A hinged panel closes one side of a pool robot's filter basket. At its top, two thumb-operated bolts lock it into the basket's side walls. With two baskets that makes 20,000 bolts a year. Datum: x from the panel's middle along the bolt's travel, mm.

- The basket's wall lies from x 110.7 to 113.2, with a hole 7 high and 2.9 deep.
- The panel has guide rails 12.4 apart, and a round post of 5.6 at x 86, 4 high, with a screw and washer on top.
- The post limits the travel to 4.
- A spring, 3.8 outside and 2.9 inside, pushes the bolt outward. Its fixed seat is at x 47, and it is 15 long with the bolt out.
- Two bolts and the hinge share 10 N of wet debris.
- Wet fingers, sand, chlorine.

Travel fixes the length. With the tip at x 113 the bolt stands 2.3 mm deep in the wall; drawn back by 4 mm it clears the wall by 1.7 mm.

The body is 46 x 12 x 3.6 mm, which leaves 0.2 mm to each rail and 0.4 mm of height under the washer, enough to run with some sand about. The tip narrows to 6.4 x 2.4 mm for the hole. A slot 5.8 mm wide runs on the post, and its ends are the stops for both directions.

A 2.5 mm pin, 8 mm long, stands inside the spring so that it can't buckle. With the bolt drawn back the seat is still 3 mm from the pin's end. Four ribs 2 mm high give a wet thumb its hold.

Acetal slides without grease and doesn't swell. The piece is injection-moulded, parted at its flat underside with a step to the middle of the pin, so it needs no slides.

CAD program (build123d, mm):

```python
"""Slider. Its underside lies on z = 0, and its bolt points along +x."""

import math
from build123d import *

DRAFT = 0.75
SLIDER_X = (62, 108, 113)
SLIDER_H = 12
SLIDER_T = 3.6
SLIDER_SCREW_X = 86
SLIDER_TRAVEL = 4
SPRING_D = 3.8
SPRING_WIRE = 0.45


def tan(degrees):
    return math.tan(math.radians(degrees))


def post(d, start, end, draft=DRAFT):
    """A round boss or core pin along z: d across at start, and slimmer by its draft towards end."""
    slim = d / 2 - abs(end - start) * tan(draft)
    with BuildPart() as part:
        with BuildSketch(Plane.XZ):
            Polygon((0, start), (d / 2, start), (slim, end), (0, end), align=None)
        revolve(axis=Axis.Z)
    return part.part


def pad(x0, x1, y0, y1, start, end, r=0, draft=DRAFT):
    """A rectangular rib, lug or pocket along z: of full size at start, and slimmer by its draft towards end."""
    with BuildPart() as part:
        with BuildSketch(Plane.XY.offset(start)):
            with Locations(((x0 + x1) / 2, (y0 + y1) / 2)):
                RectangleRounded(x1 - x0, y1 - y0, r) if r else Rectangle(x1 - x0, y1 - y0)
        extrude(amount=end - start, taper=draft)
    return part.part


(start, end, tip), h = SLIDER_X, SLIDER_H / 2
with BuildPart() as slider:
    add(pad(start, end, -h, h, 0, SLIDER_T, r=1))
    add(pad(end - 1, tip, -3.2, 3.2, 0, 2.4, r=1))
    with Locations(*[(start + 3 + 4 * k, 0) for k in range(4)]):  # thumb ribs
        add(pad(-0.9, 0.9, 1 - h, h - 1, SLIDER_T, SLIDER_T + 2, draft=5))
    with Locations(Plane.YZ * Pos(0, SLIDER_T / 2)):  # guides the spring
        add(post(SPRING_D - 2 * SPRING_WIRE - 0.4, start + 1, start - 8, 0))
    with BuildSketch():
        with Locations((SLIDER_SCREW_X + SLIDER_TRAVEL / 2, 0)):
            SlotCenterToCenter(SLIDER_TRAVEL - 0.2, 5.8)
    extrude(amount=SLIDER_T, mode=Mode.SUBTRACT)

result = slider.part
```
